- Upper shell of a swivelling electronics module on a motor, IP64; 20,000 a year. Millimetres from swivel axis and base plate's underside; "ahead" is toward the cable.
- Base plate 2.5 thick, 25.4 wide, from 14.2 behind to 49.7 ahead; its front 2.9 stands 2 higher. Notches of radius 4.9 for two screws lie 12.3 to each side, 11.6 behind. Sealant fills the seam. Inside the shell the plate carries a deck up to 5 high, 21.8 wide, from 11.6 behind to 47.9 ahead, which follows the shell's inner wall with 0.1 of play, and round each M2.5 screw a post that bears the board at 12.5.
- Circuit board 20 wide, from 6 behind to 47.3 ahead, top at 14.1, to be clamped and its screen earthed.
- Two M2.5 screws from below, 17 ahead, 6.8 to each side, ending at 20.
- Socket on the board, 16.1 x 13.5, face 55.5 ahead.
- The cable's hood fits over 21.6 x 26.6, corner radii 2.6 above and 7 below, centred 21.5 high. It latches in a groove 2 wide and 0.65 deep, 53 ahead, and seals to 59.5. Side pull: 65 N.
- Height up to 45.

The shell has to seal, screen and take a cable's pull, so it is metal: A380, die cast, with a slide for the cable's opening. Walls are about 2 mm.

A collar with the hood's outline stands 9.5 mm out of the front wall, and the socket's face lies 4 mm inside it. The latch groove is milled 0.65 mm deep into the collar's 1.7 mm wall and leaves over 1 mm. The hood's outline reaches 34.8 mm up, so the shell's top lies at 38 mm; from its rim it is 35.2 mm high.

Two columns hang from the roof beside the side walls and end on the board's top face. They are tapped M2.5, 7.5 mm deep, for the 5.9 mm of screw above the board. Left bare at their ends, they clamp the board and earth its screen.

The rim stops 0.3 mm above the base plate. That gap holds the sealant and makes the screws bear on the board, not on the seam.

CAD program (build123d, mm):

```python
"""Module housing."""

import math
from functools import cache
from build123d import *

DRAFT = 1
LEAD_IN = 0.5
FLOOR_R = 0.5
PITCH = {2.5: 0.45, 3: 0.5, 4: 0.7, 5: 0.8, 6: 1}
BOARD_T = 1.6
MODULE_W, MODULE_FRONT, MODULE_REAR, MODULE_H = 26, 50, 14.5, 38
NOTCH_R, NOTCH_AT = 4.6, (12.3, 11.6)  # room for the two screws beside the tail
MODULE_WALL = 2
BASE_T = 2.5
RIM_AT = BASE_T + 0.3  # the seam holds the sealant, so that the screws bear on the board
TOE_L, TOE_H, MODULE_BEVEL = 3.5, 2, 1.5  # the seam steps up at the front
FIELD, FIELD_AT, FIELD_DEPTH = (10, 34), -20, 0.4  # the sunk name field
POSTS = [(-6.8, -17), (6.8, -17)]
POST_D = 5.6
BOARD_AT = 12.5
MOUTH_W, MOUTH_H, MOUTH_AT, MOUTH_L, MOUTH_WALL = 21.6, 26.6, 21.5, 9.5, 1.7  # the collar round the RJ45 socket
LATCH_AT, LATCH_W, LATCH_DEPTH = 3, 2, 0.65  # the hood of a sealed push-pull plug latches in this groove, and seals on the band ahead of it


def lean(length, angle=DRAFT):
    return abs(length) * math.tan(math.radians(angle))


TAPPED = {"tie": 15, "plate": 7.5, "clamp": 8.5, "cover": 9, "pad": 6.5, "column": 7.5}  # depths of the blind threads


def outline(points, plane=Plane.XY):
    """A polygon; a third number rounds that corner."""
    with BuildSketch(plane) as sketch:
        Polygon(*[p[:2] for p in points], align=None)
        for x, y, radius in (p for p in points if len(p) > 2):
            fillet(sketch.vertices().sort_by_distance((x, y, 0))[0], radius)
    return sketch.sketch


def section(*points):
    """Half the section of a round feature, as (radius, z)."""
    return outline(points, Plane.XZ)


def tapered(sketch, start, end, angle=DRAFT):
    """A flat sketch drawn from one height to another, narrowing by its draft."""
    base = Plane((0, 0, start), z_dir=(0, 0, end - start))
    prism = Solid.extrude(Pos(0, 0, start) * sketch.face(), (0, 0, end - start))
    return prism.draft(prism.faces().sort_by(Axis.Z)[1:-1], base, angle)


def cored(sketch, start, end, angle=DRAFT):
    """A pocket's core, rounded where it forms the floor."""
    core = tapered(sketch, start, end, angle)
    return core.fillet(FLOOR_R, core.edges().group_by(Axis.Z)[0 if end < start else -1])


def drill_depth(thread, depth):
    return depth + 2 * PITCH[thread]


def tapped(thread, depth):
    """A blind tapped hole that goes down from z = 0, with its run-out and the point of a 140 degree drill."""
    core, end = (thread - PITCH[thread]) / 2, drill_depth(thread, depth)
    return Solid.revolve(section((0, 0), (thread / 2, 0), (thread / 2, -depth), (core, -depth), (core, -end), (0, -end - lean(core, 20))).face(), 360, Axis.Z)


def rounded_box(width, length, radius, x=0, y=0):
    return outline([(x + i * width / 2, y + j * length / 2, radius) for i, j in ((1, 1), (-1, 1), (-1, -1), (1, -1))])


def module_plan(inset=0):
    """The module from above: a round tail, with a notch at each side for a screw."""
    half = MODULE_W / 2 - inset
    with BuildSketch() as sketch:
        with Locations((0, inset - MODULE_FRONT)):
            Rectangle(2 * half, MODULE_FRONT - inset + NOTCH_AT[1] - 2, align=(Align.CENTER, Align.MIN))
        with BuildSketch(mode=Mode.ADD):
            Circle(MODULE_REAR - inset)
            Rectangle(2 * half - 3, 40, mode=Mode.INTERSECT)
        with Locations(NOTCH_AT, (-NOTCH_AT[0], NOTCH_AT[1])):
            Circle(NOTCH_R + inset, mode=Mode.SUBTRACT)
        fillet(sketch.vertices(), 1.6 if not inset else 1)
    return sketch.sketch


def module_room(inset=0):
    half, front = MODULE_W / 2 - MODULE_WALL - inset, MODULE_WALL + inset - MODULE_FRONT
    shoulder, tail = NOTCH_AT[1] - NOTCH_R - MODULE_WALL - inset, MODULE_REAR - MODULE_WALL - 0.8 - inset
    return outline([(half, front, 1.2), (half, shoulder - 0.6, 1.2), (5.6 - inset, shoulder + 2.2, 3), (4.4 - inset, tail, 1.5),
                    (inset - 4.4, tail, 1.5), (inset - 5.6, shoulder + 2.2, 3), (-half, shoulder - 0.6, 1.2), (-half, front, 1.2)])


def mouth_corners(grow):
    w, h = MOUTH_W / 2 + grow, MOUTH_H / 2 + grow
    return [(w, h, 2.6 + grow), (-w, h, 2.6 + grow), (-w, -h, 7 + grow), (w, -h, 7 + grow)]


def mouth_shape(grow=0):
    return outline(mouth_corners(grow))


MOUTH = Plane((0, -MODULE_FRONT, MOUTH_AT), x_dir=(1, 0, 0), z_dir=(0, -1, 0)).location
BOARD_TOP = BOARD_AT + BOARD_T


def mouth_core():
    return MOUTH * tapered(mouth_shape(-MOUTH_WALL), MOUTH_L, -MODULE_WALL - 1.5)


def toe_room():
    """The step in the rim, for the base's toe."""
    return tapered(rounded_box(2 * MODULE_W, 2 * TOE_L, 0.5, 0, -MODULE_FRONT), RIM_AT, RIM_AT + TOE_H, 3)


@cache
def cast_module_housing():
    x, y = POSTS[1]
    half, wall = POST_D / 2 + 0.55, MODULE_W / 2 - MODULE_WALL + 0.6
    with BuildPart() as part:
        add(tapered(module_plan(), RIM_AT, MODULE_H, 0.75))
        chamfer(part.edges().group_by(Axis.Z)[-1], MODULE_BEVEL, MODULE_BEVEL * 0.6)
        add(MOUTH * tapered(mouth_shape(lean(1.5)), -1.5, MOUTH_L))
        chamfer(part.edges().group_by(Axis.Y)[0], LEAD_IN)
        add(cored(module_room(), RIM_AT, MODULE_H - MODULE_WALL - 0.3), mode=Mode.SUBTRACT)
        add([mouth_core(), toe_room()], mode=Mode.SUBTRACT)
        for side in (-1, 1):  # the columns stay bare where they press on the board's screen pads
            column = [(side * wall, y - half), (side * wall, y + half), (side * (x - half), y + half, half - 0.2), (side * (x - half), y - half, half - 0.2)]
            add(tapered(outline(column[::side]), MODULE_H - MODULE_WALL, BOARD_TOP, 1.4))
        add(tapered(rounded_box(*FIELD, 1, 0, FIELD_AT), MODULE_H, MODULE_H - FIELD_DEPTH, 20), mode=Mode.SUBTRACT)
    return part.part


with BuildPart() as part:
    add(cast_module_housing())
    with BuildSketch(Plane(MOUTH).offset(LATCH_AT)):
        add(mouth_shape(1))
        add(mouth_shape(-LATCH_DEPTH), mode=Mode.SUBTRACT)
    extrude(amount=LATCH_W / 2, both=True, mode=Mode.SUBTRACT)
    with Locations(*[Location((x, y, BOARD_TOP), (180, 0, 0)) for x, y in POSTS]):
        add(tapped(2.5, TAPPED["column"]), mode=Mode.SUBTRACT)

result = part.part
```
